Line the hollow centre of a robot joint and bring the output's angle to the encoder at the rear. Distances are from the joint's seam.
- Output flange: bore 25 mm, from −4 to 8.5. The tube turns with it.
- Grease seal: lip for Ø28, from 51 to 58, spinning round the tube at up to 3200 rpm.
- Motor shaft round the tube: bore 31 mm.
- Ball bearing, bore 25 mm, from 202 to 206; it must draw off to the rear by hand.
- Encoder ring, bore 24 mm, from 210 to 215.
- Inside: a cable plug must pass, its cores trailing; it is 16 × 14 mm across and 11 mm long.
- 400 a year.

The plug's diagonal is 21.3 mm, so the bore is 22. That leaves 1.5 mm of wall in the flange and 1 mm under the encoder ring, thin enough to ask for steel.

The seal decides which steel. Its lip runs at π × 0.028 × 3200/60 = 4.7 m/s, so the Ø28 track is induction hardened and plunge ground. 42CrMo4 takes that treatment.

From the track the outside steps down toward the rear, so seal, bearing and encoder ring slide on from there. The flange goes on at the front, where the seat is 0.05 mm over its 25 mm bore for a press fit, and the track's shoulder stops it. Behind the track the shank is relieved to 27.5 mm, with a 4 mm taper that leads the lip on. The bearing seat is 0.02 mm under size, so the bearing draws off. The encoder seat is 0.02 mm over, a light press. The piece is turned from seamless tube, 219 mm long.

The model, in build123d:

```python
"""Cable tube L. Pressed flush into the output flange. The seal's track is hardened and plunge ground to Ra 0.4; the far end slides in the end bell's bearing"""

import math
from dataclasses import dataclass
from build123d import *

CLOSE_PLAY = 0.02
PILOT_H = 4
CAP_TOP = 3
CASING_END = 11
REAR_BEARING_W = 7
SHAFT_COLLAR = 4
ENCODER_RING_H = 5
RING_FIT = 0.02
READER_H = 3.5
READER_GAP = 0.5
TRACK_MARGIN, TUBE_RELIEF, TUBE_TAPER = 2, 0.5, 4  # the tube seal's track beyond the seal; the shank under the track's size; the lead-ins for the lip
BELL_WEB = 4
THERMAL_PAD_T = 0.5
BOARD_T = 1.6
NUT_T = 6
CLAMP_RING_T = 5


@dataclass(frozen=True)
class JointSize:
    """One size of joint. Its axis is z, from the seam at the output toward the cap; the branch points along x."""
    tag: str
    d: float
    front: float  # seam to the branch's axis
    rear: float  # branch's axis to the end of the casting
    branch: float  # joint's axis to the branch's face
    ring_t: float
    cap_h: float
    cap_m: int
    wall: float
    rim_bore: float
    branch_wall: float
    pilot: float
    cable_hole: float
    cable_depth: float  # the hole breaks through the branch's wall, and stops short of the motor casing's pilot
    dowel: float
    flange_t: float  # seam to the flexspline's seat on the output flange
    gear: int
    ratio: int
    gear_d: float
    gear_h: float
    gear_pcd: float
    gear_n: int
    gear_m: int
    gear_screw: int
    hat_t: float  # of the flexspline's brim, or a cup's boss
    race_d: float
    race_w: float
    teeth_d: float
    spline_d: float
    spline_pcd: float
    spline_m: int
    spline_screw: int
    wave_h: float
    wave_bore: float
    wave_pcd: float
    wave_m: int
    wave_screw: int
    front_bearing: tuple  # ISO 15 series 618: bore, outside, width
    rear_bearing: tuple
    shaft_seal: tuple
    tube_seal_w: float
    stator_d: float  # frameless motor
    stack: float
    winding: float
    stator_bore: float
    rotor_bore: float
    casing_d: float
    casing_flange: tuple
    shaft_bore: float
    shaft_flats: float
    brake_h: float
    brake_pcd: float
    brake_m: int
    brake_screw: int
    electronics: str  # joints of one letter share encoders, guards and board
    encoder_d: float
    encoder_bore: float
    land_d: float  # the end bell's face under the board
    board_pcd: float
    board_d: float
    board_bore: float
    socket_r: float
    tube_d: float
    tube_bore: float
    tube_press: float
    tube_bearing: tuple  # ISO 15 series 617
    lead_d: float  # FEP cores, in the branch
    tube_lead_d: float
    phase_d: float
    motor_nm: float
    motor_amps: float
    base_rpm: float  # the drive weakens the field above it
    gear_peak_nm: float
    brake_nm: float
    rated_nm: float  # the lesser of motor x ratio x 0.7 and the reducer's highest mean torque
    peak_nm: float
    speed: float
    spline_n: int = 12
    cup: bool = False  # a cup-type gear set and a bearing in front of it, in place of a hat-type unit

    length = property(lambda j: j.front + j.rear)
    cap_pcd = property(lambda j: (j.d + j.rim_bore) / 2 - 1)
    race_z = property(lambda j: j.flange_t - NUT_T - j.race_w if j.cup else j.flange_t + j.hat_t)
    clamp_z = property(lambda j: j.flange_t + j.hat_t + (CLAMP_RING_T if j.cup else j.race_w))  # under the heads of the output screws
    flange_top = property(lambda j: j.clamp_z - 0.5 if j.cup else j.flange_t + 1.5)
    bulkhead_z = property(lambda j: j.flange_t + j.gear_h)
    wave_z = property(lambda j: j.bulkhead_z - SHAFT_COLLAR - j.wave_h)
    seal_z = property(lambda j: j.bulkhead_z + j.front_bearing[2] + 0.5)
    casing_z = property(lambda j: j.seal_z + j.shaft_seal[2] + 0.5)
    stack_z = property(lambda j: j.casing_z + 2 + j.winding)
    rear_bearing_z = property(lambda j: j.stack_z + j.stack + j.winding + 3)
    lead_z = property(lambda j: (j.stack_z + j.stack + j.rear_bearing_z) / 2)
    brake_z = property(lambda j: j.rear_bearing_z + CASING_END)
    bell_z = property(lambda j: j.brake_z + j.brake_h)
    motor_ring_z = property(lambda j: j.bell_z + 1)
    web_z = property(lambda j: j.motor_ring_z + ENCODER_RING_H + READER_GAP + READER_H)
    output_ring_z = property(lambda j: j.web_z + BELL_WEB + READER_H + READER_GAP)
    tube_end = property(lambda j: j.output_ring_z + ENCODER_RING_H)
    tube_seat = property(lambda j: j.tube_bearing[0])
    ring_seat = property(lambda j: j.tube_seat - 1)
    tube_seal_z = property(lambda j: j.wave_z + j.wave_h - 3 - j.tube_seal_w)
    land_z = property(lambda j: j.tube_end + 1.5)
    board_z = property(lambda j: j.land_z + THERMAL_PAD_T)
    headroom = property(lambda j: j.length + j.ring_t + j.cap_h - CAP_TOP - j.board_z - BOARD_T)
    reader_r = property(lambda j: j.encoder_d / 2 + 5)
    dowel_r = property(lambda j: j.pilot / 2 + j.dowel + 3)
    lead_r = property(lambda j: (j.rim_bore - j.lead_d) / 2 - 3.2)
    lead_hole = property(lambda j: math.ceil(2.15 * j.phase_d + 1.8))
    branch_face = property(lambda j: Location(Plane((j.branch, 0, j.front), x_dir=(0, 0, 1), z_dir=(1, 0, 0))))


LARGE = JointSize(
    tag="L", d=200, front=122, rear=104, branch=112, ring_t=5, cap_h=20, cap_m=4, wall=7, rim_bore=176, branch_wall=20, pilot=100, cable_hole=40, cable_depth=24, dowel=6, flange_t=7,
    gear=45, ratio=160, gear_d=190, gear_h=58, gear_pcd=180, gear_n=18, gear_m=6, gear_screw=55, hat_t=6, race_d=164, race_w=30, teeth_d=114,
    spline_d=155, spline_pcd=140, spline_m=8, spline_screw=40, wave_h=18, wave_bore=52, wave_pcd=64, wave_m=5, wave_screw=25,
    front_bearing=(75, 95, 10), rear_bearing=(50, 65, REAR_BEARING_W), shaft_seal=(75, 90, 8), tube_seal_w=7,
    stator_d=115, stack=55, winding=6.5, stator_bore=87, rotor_bore=72, casing_d=125, casing_flange=(158, 8), shaft_bore=31, shaft_flats=44,
    brake_h=24, brake_pcd=108, brake_m=4, brake_screw=35, electronics="L", encoder_d=60, encoder_bore=35, land_d=88, board_pcd=76, board_d=120, board_bore=30, socket_r=50.5,
    tube_d=28, tube_bore=22, tube_press=0.05, tube_bearing=(25, 32, BELL_WEB), lead_d=5.6, tube_lead_d=5.6, phase_d=3.2,
    motor_nm=9, motor_amps=35, base_rpm=1800, gear_peak_nm=1147, brake_nm=7.5, rated_nm=819, peak_nm=1147, speed=120)


def drill(*patterns):
    for h in patterns:
        rows = [-h.drill_depth, h.drill_d] * (h.drill_depth > h.depth) + [-h.depth, h.d]
        if h.counterbore:
            rows += [-h.counterbore[1], h.counterbore[0]]
        wall = steps(*rows, (h.d - h.countersink) / 2) + [(h.countersink + 0.4, 0.2)] if h.countersink else steps(*rows, 0.2)
        hole = Solid.revolve(half_section([(0, rows[0]), *wall, (0, 0.2)]).face(), 360, Axis.Z)
        with Locations(*h.places):
            add(hole, mode=Mode.SUBTRACT)


def half_section(points, lead_in=0):
    """Half a turned piece, from (diameter, z) corners taken anticlockwise; its outside corners get the lead-in chamfer."""
    points = [Vector(d / 2, z) for d, z in points]
    outline = []
    for before, corner, after in zip(points[-1:] + points, points, points[1:] + points[:1]):
        a, b = corner - before, after - corner
        size = min(lead_in, 0.4 * a.length, 0.4 * b.length)
        if size > 0.15 and corner.X > 0 and a.normalized().cross(b.normalized()).Z > 0.99:
            outline += [corner - a.normalized() * size, corner + b.normalized() * size]
        else:
            outline.append(corner)
    with BuildSketch(Plane.XZ) as section:
        Polygon(*outline, align=None)
    return section.sketch


def steps(*rows):
    """Corners of a stepped outline: z, diameter, z, diameter, ..., z."""
    return [(rows[k], rows[k + side]) for k in range(1, len(rows), 2) for side in (-1, 1)]


def turned(section, *patterns):
    with BuildPart() as piece:
        revolve(section, Axis.Z)
        drill(*patterns)
    return piece.part


def tube_seats(j):
    """From, diameter and to of the cable tube's ground seats: for the output flange, the seal, the end bell's bearing and the encoder ring."""
    foot, shoulder = j.flange_top, j.output_ring_z - 2
    return [(-PILOT_H, j.tube_seat + j.tube_press, foot), (foot, j.tube_d, j.tube_seal_z + j.tube_seal_w + TRACK_MARGIN),
            (j.web_z - 1, j.tube_seat - CLOSE_PLAY, shoulder), (shoulder, j.ring_seat + RING_FIT, j.tube_end)]


j = LARGE

(flange, track, bearing, encoder), shank = tube_seats(j), j.tube_d - TUBE_RELIEF
outside = steps(*flange) + steps(*track) + steps(track[2] + TUBE_TAPER, shank, bearing[0] - TUBE_TAPER) + steps(*bearing) + steps(*encoder)

result = turned(half_section(outside + steps(j.tube_end, j.tube_bore, -PILOT_H), 0.3))
```
